Neighbouring 10 kV coils in a dry-type transformer stand too close for air alone to insulate them. A barrier is needed midway between them. Heights are from the top of the lower yoke's insulating shield.

- Windings: radius 254 mm, axes 550 mm apart, from height 72.5 to 664 mm.
- The way through air round the barrier's upright edges must be at least 120 mm.
- An upper shield lies at 734 mm; the barrier must close the space from shield to shield.
- Four slit posts of 16 mm diameter hold it, 170 mm to the front and rear of the coils' centre line. Slits are 4 mm wide and 12 mm deep, with floors at 6.8 and 729.2 mm.
- It must not slide out to front or rear.
- Cooling air rises on both sides, beside windings at up to 165 °C.
- Quantity: 600 a year.

Only 42 mm separates the windings. A flat sheet 3 mm thick leaves 19.5 mm of air on each side for cooling and fits the 4 mm slits with play. Glass-polyester laminate, ordered for 200 °C, insulates and stays stiff beside the hot coils.

The sheet is 360 mm wide. The way from winding to winding round an upright edge is then 2 × (√(275² + 180²) − 254) = 149 mm, over the 120 mm needed, and the corners reach right through the posts.

The corners are 722.4 mm apart in height and stand on the slit floors. Between the posts, tongues 321 mm wide run on to both shields, 734 mm in all. With 1.5 mm of play beside each post, they also stop the sheet from sliding to front or rear.

A router leaves a radius in an inner corner, which would ride on the post. Round reliefs of 5 mm diameter at the tongues' four roots prevent that.

CAD program (CadQuery, mm):

```python
"""Phase barrier. Its corners stand in the posts' slits; the tongues between the posts keep it from sliding, and reach from yoke shield to yoke shield.
x runs from front to rear and y upward; the origin is midway between the slit floors, 368 mm above the lower shield."""

import cadquery as cq

METRIC = {4: (7, 2.8, 3.2, 4.3, 9, 0.8), 6: (10, 4, 5.2, 6.4, 12, 1.6), 8: (13, 5.3, 6.8, 8.4, 16, 1.6), 10: (16, 6.4, 8.4, 10.5, 20, 2),
          12: (18, 7.5, 10.8, 13, 24, 2.5), 16: (24, 10, 14.8, 17, 30, 3)}
NUT_H = {d: row[2] for d, row in METRIC.items()}
CHANNEL_H = 180
CHANNEL_W = 70
GAUGE_Y = 170  # from the coils' centre line to the posts
LOWER_Z, UPPER_Z = CHANNEL_W + CHANNEL_H / 2, 1172
LOWER_TOP = LOWER_Z + CHANNEL_H / 2
UPPER_UNDER = UPPER_Z - CHANNEL_H / 2
STEPS = ((220, 65), (200, 79), (180, 91), (150, 103), (120, 112), (90, 118))  # steel core: width and half depth of each step
CORE_W, CORE_Y = STEPS[0][0], STEPS[-1][1]
CORE_PAD = (160, 2 * CORE_Y, 5)
LOWER_YOKE_Z = CHANNEL_W + CORE_PAD[2] + CORE_W / 2
BARRIER_TOP = 1032
SHEET_W, SHEET_T, SHEET_RELIEF_D = 360, 3, 5
POST_D = 16
POST_L = 60
POST_SLIT = 12
TONGUE_W = 2 * GAUGE_Y - POST_D - 3
SHEET_Z = LOWER_TOP + NUT_H[8] + POST_L - POST_SLIT
SHEET_H = UPPER_UNDER + LOWER_TOP - 2 * SHEET_Z
LOWER_SHIELD_Z = LOWER_YOKE_Z + CORE_W / 2
TONGUE_H = BARRIER_TOP - LOWER_SHIELD_Z - SHEET_T

tongues = (
    cq.Workplane("XY")
    .center(0, BARRIER_TOP - SHEET_Z - SHEET_H / 2 - TONGUE_H / 2)
    .rect(TONGUE_W, TONGUE_H)
    .extrude(SHEET_T)
)

result = (
    cq.Workplane("XY")
    .rect(SHEET_W, SHEET_H)
    .extrude(SHEET_T)
    .union(tongues)
    .rarray(TONGUE_W, SHEET_H, 2, 2)
    .circle(SHEET_RELIEF_D / 2)
    .cutBlind(SHEET_T)
)
```
